- Insulates one end of a stator tooth and guides the coil wound over it, in a 200 V motor.
- Datum: the core's end face, height 0; radii from the shaft axis along the tooth.
- Tooth: 14 wide, with a 2.5 mm hole at radius 70. The core's bore has radius 48.5 and must stay clear.
- Slot insulation stands 2.5 above the core on both sides of the tooth, 0.5 thick.
- Coil: 63 turns of 1.06 mm wire, 15 wide inside, from radius 52.4 to 67.4. Its end rises to 14.9 at the inner radius and 18.9 at the outer.
- The wire is pulled tight during winding; resin fixes everything later.
- Winding temperature: up to 130 °C.
- Room: within radius 72.9 up to height 3, then within 71.8 up to height 24.
- 72,000 a year.

At 72,000 a year a small insulating saddle is moulded. PBT with 30% glass resists the wire's pull, and the grade is flame retardant.

The wire runs over a half-round saddle of 7.5 mm radius, seven times its own diameter, which matches the coil's 15 mm inside width. The saddle is hollow underneath, leaving a 2 mm wall that cools evenly. Its foot is 13.8 wide and 2.5 high, so it fits between the standing edges of the slot insulation.

Two cheeks, 1.5 mm thick, keep the turns in place. The inner one is 16 high and the outer 20.5, each over 1 mm above the coil beside it. The inner cheek starts at radius 50.9 and clears the bore.

A 2.4 mm peg, 3 long, locates the cap until the resin sets. The mould parts at the top of the foot, and the cheeks have 0.5° of draft.

The part in FreeCAD (millimetres):

```python
"""Tooth cap."""

import math

import FreeCAD as App
import Part
from FreeCAD import Vector

TOOTH_W = 14
PEG_R = 70
PEG_D = 2.4
PEG_L = 3
LINER_T = 0.5
COIL_IN = 52.4
COIL_OUT = 67.4
SADDLE_W = TOOTH_W + 2 * LINER_T
CAP_WALL, CAP_FOOT, CAP_DRAFT = 1.5, 2.5, 0.5
CAP_INNER, CAP_OUTER = (TOOTH_W - 0.2, 16), (26, 20.5)  # width and height of the two cheeks


def rounded(x, length, width, radius, z=0):
    """The outline of a rectangle with rounded corners, centred on (x, 0, z)."""
    a, b = length / 2 - radius, width / 2 - radius
    arcs = [
        Part.makeCircle(radius, Vector(x + u, v, z), Vector(0, 0, 1), start, start + 90)
        for u, v, start in ((a, b, 0), (-a, b, 90), (-a, -b, 180), (a, -b, 270))
    ]
    edges = []
    for arc, following in zip(arcs, arcs[1:] + arcs[:1]):
        edges += [arc, Part.makeLine(arc.Vertexes[-1].Point, following.Vertexes[0].Point)]
    return Part.Wire(edges)


def drafted(x, length, width, radius, start, end, angle):
    """A rounded rectangle drawn from one height to another, narrowing by the draft angle."""
    inset = (end - start) * math.tan(math.radians(angle))
    bottom = rounded(x, length, width, radius, start)
    top = rounded(x, length - 2 * inset, width - 2 * inset, radius - inset, end)
    return Part.makeLoft([bottom, top], True, True)


r, middle, span = SADDLE_W / 2, (COIL_IN + COIL_OUT) / 2, COIL_OUT - COIL_IN

foot_l = PEG_R + 2 - COIL_IN + CAP_WALL
foot = Part.Face(rounded(COIL_IN - CAP_WALL + foot_l / 2, foot_l, TOOTH_W - 0.2, 0.5))
foot = foot.extrude(Vector(0, 0, CAP_FOOT))

x = COIL_IN - 0.3
left, top, right = Vector(x, -r, CAP_FOOT), Vector(x, 0, CAP_FOOT + r), Vector(x, r, CAP_FOOT)
saddle = Part.Face(Part.Wire([Part.Arc(left, top, right).toShape(), Part.makeLine(right, left)]))
saddle = saddle.extrude(Vector(span + 0.6, 0, 0))

cheeks = [
    drafted(x, CAP_WALL, width, 0.5, CAP_FOOT, height, CAP_DRAFT)
    for (width, height), x in ((CAP_INNER, COIL_IN - CAP_WALL / 2), (CAP_OUTER, COIL_OUT + CAP_WALL / 2))
]

peg = Part.makeCylinder(PEG_D / 2, PEG_L, Vector(PEG_R, 0, -PEG_L))
peg = peg.makeChamfer(0.3, [e for e in peg.Edges if e.BoundBox.ZMax < -PEG_L + 0.1])

x, w = COIL_IN - 1, r - 2
left, top, right = Vector(x, -w, CAP_FOOT), Vector(x, 0, CAP_FOOT + w), Vector(x, w, CAP_FOOT)
legs = Part.makePolygon([right, Vector(x, w, 0), Vector(x, -w, 0), left])
arch = Part.Face(Part.Wire([Part.Arc(left, top, right).toShape()] + legs.Edges))
arch = arch.extrude(Vector(span + 2, 0, 0))

half = span / 2 - 0.3
inset = 2 * r * math.tan(math.radians(2 * CAP_DRAFT))
mouth = Part.Face(Part.makePolygon([
    Vector(middle - half, -r, 0),
    Vector(middle + half, -r, 0),
    Vector(middle + half - inset, -r, 2 * r),
    Vector(middle - half + inset, -r, 2 * r),
    Vector(middle - half, -r, 0),
]))
mouth = mouth.extrude(Vector(0, 2 * r, 0))

cap = saddle.multiFuse([foot, peg] + cheeks)
result = cap.cut(arch.common(mouth)).removeSplitter()
Part.show(result)
```
